- Sits under the carbon keel of a prosthetic foot and takes the heads of the two bolts that hold the foot to the ankle.
- Bolts: M8 countersunk, 24 mm apart along the foot, heads downward.
- Keel: 11 mm thick, flat here and 56 mm wide, with 9 mm holes. It ends 7 mm behind the rear hole's centre.
- A heel spring bends up toward this spot at each step. Nothing may stand more than 8 mm below the keel.
- Each bolt sees up to about 1.5 kN from walking, on top of its tightening.
- The carbon must not be crushed or split by the heads.
- Exposed to floor dust and sweat.
- Quantity: 5 yearly, one per foot.

A countersunk head pulled straight into carbon would wedge its layers apart. The plate takes the cones and passes on a flat pressure: 44 x 30 mm less holes, corners and the last 3 mm, which stand out behind the keel, is about 1,050 mm², so 3 kN from walking adds under 3 MPa.

The heads set the thickness. An M8 cone 17.9 mm across is 4.5 mm deep in a 9 mm hole, so 5 mm sinks it flush and keeps well inside the 8 mm limit. The length leaves 1 mm of metal beyond each cone, and the 10 mm corner radii follow the heads round.

The outline is flat, so I laser-cut it from 7075-T6 sheet and countersink both holes afterwards. Tumbling takes the cut edge off before anodising, since the plate lies against carbon.

CAD program (build123d, mm):

```python
"""Backing plate, drawn upside down: the face at z = 0 lies against the keel, and the bolts' heads sink into the top.

x points to the heel, from 7 mm ahead of the front bolt.
"""

import math
from build123d import *

CLEAR = {2: 2.4, 2.5: 2.9, 3: 3.4, 4: 4.5, 5: 5.5, 6: 6.6, 8: 9}
SUNK = 2.24  # ISO 10642 head across, in diameters
FOOT_BOLTS = [(7, 0), (31, 0)]
BACKING = (44, 30, 5)


def level(z, spots):
    return [(x, y, z) for x, y in spots]


def outline(*corners):
    """A polygon whose corners are (x, y), or (x, y, radius) if they are rounded."""
    points, runs = [Vector(*c[:2]) for c in corners], []
    for k, corner in enumerate(corners):
        p = points[k]
        a, b = (points[k - 1] - p).normalized(), (points[(k + 1) % len(points)] - p).normalized()
        half, r = math.radians(a.get_angle(b)) / 2, corner[2] if len(corner) > 2 else 0
        runs.append([p + a * r / math.tan(half), p + (a + b).normalized() * r * (1 / math.sin(half) - 1), p + b * r / math.tan(half)] if r else [p])
    edges = []
    for run, following in zip(runs, runs[1:] + runs[:1]):
        edges += [Edge.make_three_point_arc(*run)] if len(run) > 1 else []
        edges += [Edge.make_line(run[-1], following[0])] if (following[0] - run[-1]).length > 1e-6 else []
    face = Face(Wire(edges))
    return face if face.normal_at().Z > 0 else -face


def revolved(*profile):
    """A solid of revolution about z, from (radius, z) corners."""
    return Solid.revolve(Plane.XZ * outline(*profile), 360, Axis.Z)


def countersunk(size, depth):
    r, head = CLEAR[size] / 2, SUNK * size / 2
    add(revolved((0, 0), (head, 0), (r, r - head), (r, -depth), (0, -depth)), mode=Mode.SUBTRACT)


with BuildPart() as plate:
    with BuildSketch():
        with Locations(((FOOT_BOLTS[0][0] + FOOT_BOLTS[1][0]) / 2, 0)):
            RectangleRounded(*BACKING[:2], 10)
    extrude(amount=BACKING[2])
    with Locations(*level(BACKING[2], FOOT_BOLTS)):
        countersunk(8, BACKING[2])

result = plate.part
```
